- Carries the screen and controls in the hinged plastic lid of a machine. It shows through an oval window.
- Datum: the window's centre, x to the right, y up the slope.
- Window: 410 x 316 mm, in ABS 4 mm thick. The plate lies behind it, 0.75 mm from the lid's inner face.
- Screen: frame 260 x 180, body behind 224 x 144, centred at (0, −8). M4 screws from behind at (±121, −89) and (±121, 73).
- Key switch at (158, 45) and stop button at (160, −50), both for 22.5 mm holes; reset button at (166, 0) for 16.5 mm.
- An aluminium block, 16 mm square, joins its back at (28, 105) and takes the lid's stay.
- Temperature may change by 30 K. 200 a year.

The lid is lifted by hand, so the plate should be light, and the stay's block is aluminium. In 5052 sheet the block can be welded on, and at 3 mm the plate weighs about 0.7 kg, a third of a steel one.

The outline is an oval of 434 x 340 mm, 12 mm larger than the window all round. That rim is bonded to the lid's inner face, so no screws show. ABS grows more than aluminium: over 30 K the ends shift by about 0.4 mm. An elastic bond in the 0.75 mm gap takes that up; a rigid glue would crack.

The screen's cut-out is 226 x 146, 1 mm larger than its body on each side, and the frame hides the edge. All holes are cut in the same laser run, with no tooling. The plate is painted after the block is welded.

The part in CadQuery (millimetres):

```python
"""Console plate. The origin lies on the axis through the window's centre, 2 mm behind the lid's inner face; z points out through the window."""

import cadquery as cq

SIDES = (-1, 1)  # left, right
CLEAR = {3: 3.4, 4: 4.5, 5: 5.5, 6: 6.6, 8: 9, 10: 11, 12: 13.5}  # ISO 273 clearance holes
LID_GAP = 2
CONSOLE_T = 3
CONSOLE_TOP = LID_GAP - 0.75
OVAL, OVAL_LAP = (205, 158), 12  # half axes of the lid's window
SCREEN_CUT = (226, 146)
SCREEN_V = -8
SCREEN_SCREWS = [(a * 121, SCREEN_V + b * 81) for a in SIDES for b in SIDES]
KEY_AT, STOP_AT, RESET_AT = (158, 45), (160, -50), (166, 0)  # beside the screen, on the operator's side; the first two are 22 mm devices to IEC 60947-5-1

screen_cut = (
    cq.Workplane("XY", origin=(0, SCREEN_V, CONSOLE_TOP - CONSOLE_T))
    .rect(*SCREEN_CUT)
    .extrude(CONSOLE_T)
    .edges("|Z")
    .fillet(3)
)

plate = (
    cq.Workplane("XY", origin=(0, 0, CONSOLE_TOP - CONSOLE_T))
    .ellipse(OVAL[0] + OVAL_LAP, OVAL[1] + OVAL_LAP)
    .pushPoints(SCREEN_SCREWS)
    .circle(CLEAR[4] / 2)
    .pushPoints([KEY_AT, STOP_AT])
    .circle(22.5 / 2)
    .pushPoints([RESET_AT])
    .circle(16.5 / 2)
    .extrude(CONSOLE_T)
    .cut(screen_cut)
)

result = plate
```
